The feeder's bowl stands on eight equal arms that turn with its hub; design one. At 60 machines that makes 480 a year.

Heights are from the underside of the hub's steel plate, radii from the axis. The plate is an octagon, 199 mm from the axis to each flat, and each arm leaves under the middle of a flat. The hub's flange fills the space under the plate out to radius 110. At radius 452 an upright M12 stud carries the bowl, with a nut above and a nut below the arm; the bowl is trued by these nuts, and needs 1 mm of sideways play. A chain case runs 45 mm below the plate.

Each arm bears 40 N of bowl, and 22 N sideways when the drive's limiter slips. The disc runs only 1.5 mm from the bowl's wall, so sag matters more than strength. The space is dry and closed.

The free length is 452 - 199 = 253 mm. A flat strip 54 x 4 mm would sag 3.6 mm under 40 N, more than the whole gap to the disc. Folded into a channel 54 wide and 38 deep, the same 4 mm sheet has about 230 times the stiffness and sags less than 0.02 mm.

Laser and press brake make it from S235, which welds to the plate; the finished spider is zinc-plated as one. The web lies on top, flat against the plate, and gives the stud's nuts a level seat. The legs point down and stay 7 mm above the chain case.

The arm starts at radius 120, 10 mm clear of the hub's flange, and so laps the plate by 79 mm for its welds. It ends at 472. Over the last 120 mm the legs taper to 24, where the bending moment runs out. A hole of 14 gives the M12 stud its 1 mm each way.

The part in FreeCAD (millimetres):

```python
"""Spider arm."""

import math
import FreeCAD as App
import Part
from FreeCAD import Vector

HUB_FLANGE_D = 220
BOWL_STUD_AT = 452


def channel(width, depth, t, r):
    """The section of a channel: the outside of its web lies on the x axis, its legs point to +y."""
    outside, inside = width / 2, width / 2 - t
    bend = r + t
    flat = outside - bend  # half the straight part of the web

    def line(a, b):
        return Part.LineSegment(Vector(*a), Vector(*b)).toShape()

    def arc(start, side, radius, end):
        d = radius * math.sqrt(0.5)
        middle = Vector(side * (flat + d), bend - d)
        return Part.Arc(Vector(*start), middle, Vector(*end)).toShape()

    return Part.Face(Part.Wire([
        line((-outside, depth), (-outside, bend)),
        arc((-outside, bend), -1, r + t, (-flat, 0)),
        line((-flat, 0), (flat, 0)),
        arc((flat, 0), 1, r + t, (outside, bend)),
        line((outside, bend), (outside, depth)),
        line((outside, depth), (inside, depth)),
        line((inside, depth), (inside, bend)),
        arc((inside, bend), 1, r, (flat, t)),
        line((flat, t), (-flat, t)),
        arc((-flat, t), -1, r, (-inside, bend)),
        line((-inside, bend), (-inside, depth)),
        line((-inside, depth), (-outside, depth)),
    ]))


root, tip = HUB_FLANGE_D / 2 + 10, BOWL_STUD_AT + 20

# The web lies on top, the legs point down
section = channel(54, 38, 4, 4)
section.Placement = App.Placement(
    Vector(root, 0, 0),
    App.Rotation(Vector(0, -1, 0), Vector(0, 0, -1), Vector(1, 0, 0), "ZXY"),
)
arm = section.extrude(Vector(tip - root, 0, 0))

# The legs taper towards the tip
taper = Part.Face(Part.makePolygon([
    Vector(tip - 120, 30, -38),
    Vector(tip, 30, -38),
    Vector(tip, 30, -24),
    Vector(tip - 120, 30, -38),
])).extrude(Vector(0, -60, 0))
arm = arm.cut(taper)

# Hole for the bowl stud, through the web
arm = arm.cut(Part.makeCylinder(14 / 2, 6, Vector(BOWL_STUD_AT, 0, -5)))

result = arm.removeSplitter()
Part.show(result)
```
